A dome's skin comes in quarters, and at each side a front and a rear quarter meet in an upright seam. I need the rib that joins them: one on each quarter's edge, face to face with its twin, so 120 a year.

The quarters are formed ASA sheet, 7.5 mm thick, with an inner radius of 1,692.5 mm. The seam runs from the dome's base, 0°, up to the frame of the roof slit, which begins just above 68°. The quarters must come apart again for transport, by someone working from inside. Skin and rib will see 40 K either way from the day they are joined. In a storm the wind's suction pulls the seam apart with about 460 N per metre.

The rib has to stay on the skin through 40 K each way, so it is ASA too: it grows with the skin and can be glued to it along its whole length. It is a flat arc cut on a router from 12 mm sheet, with the bolt holes drilled in a jig so that any two ribs match. It must not be cut by laser: ASA this thick melts and chars, and its fumes contain hydrogen cyanide.

The outer edge follows the skin less a 0.1 mm glue line. Over 12 mm of width, 460 N per metre is only 0.04 MPa on the glue.

Five 9 mm holes take M8 bolts at 5, 20, 35, 50 and 64°. At most 437 mm apart, each takes 200 N of pull, or about 480 N with its leverage, as the skin lies outside the bolts. The rib is 45 mm deep, which puts the holes 24 mm in from the skin, with room for washers and a spanner. It stops at 68°, short of the slit's frame.

CAD program (CadQuery, mm):

```python
"""Seam rib."""

import math
import cadquery as cq

CLEAR = {3: 3.4, 4: 4.5, 5: 5.5, 6: 6.6, 8: 9, 10: 11, 12: 13.5, 16: 17.5}
BOND = 0.1  # glue line or weld gap under a formed panel and at its trimmed edges
DOME_R = 1700
SHELL_T = 7.5
RIB_T = 12
SEAM_RIB_W, SEAM_BOLT_ANGLES = 45, (5, 20, 35, 50, 64)


def sin(a):
    return math.sin(math.radians(a))


def cos(a):
    return math.cos(math.radians(a))


def polar(r, a):
    return (r * cos(a), r * sin(a))


def band(inner, outer, a, b):
    mid = (a + b) / 2
    return (
        cq.Workplane("XY")
        .moveTo(*polar(outer, a))
        .threePointArc(polar(outer, mid), polar(outer, b))
        .lineTo(*polar(inner, b))
        .threePointArc(polar(inner, mid), polar(inner, a))
        .close()
    )


DOME_IN = DOME_R - SHELL_T
SEAM_BOLTS = [polar(DOME_IN - SEAM_RIB_W / 2 - 2, a) for a in SEAM_BOLT_ANGLES]

result = (
    band(DOME_IN - SEAM_RIB_W, DOME_IN - BOND, 0, 68)
    .extrude(RIB_T / 2, both=True)
    .faces(">Z")
    .workplane(origin=(0, 0, 0))
    .pushPoints(SEAM_BOLTS)
    .hole(CLEAR[8])
)
```
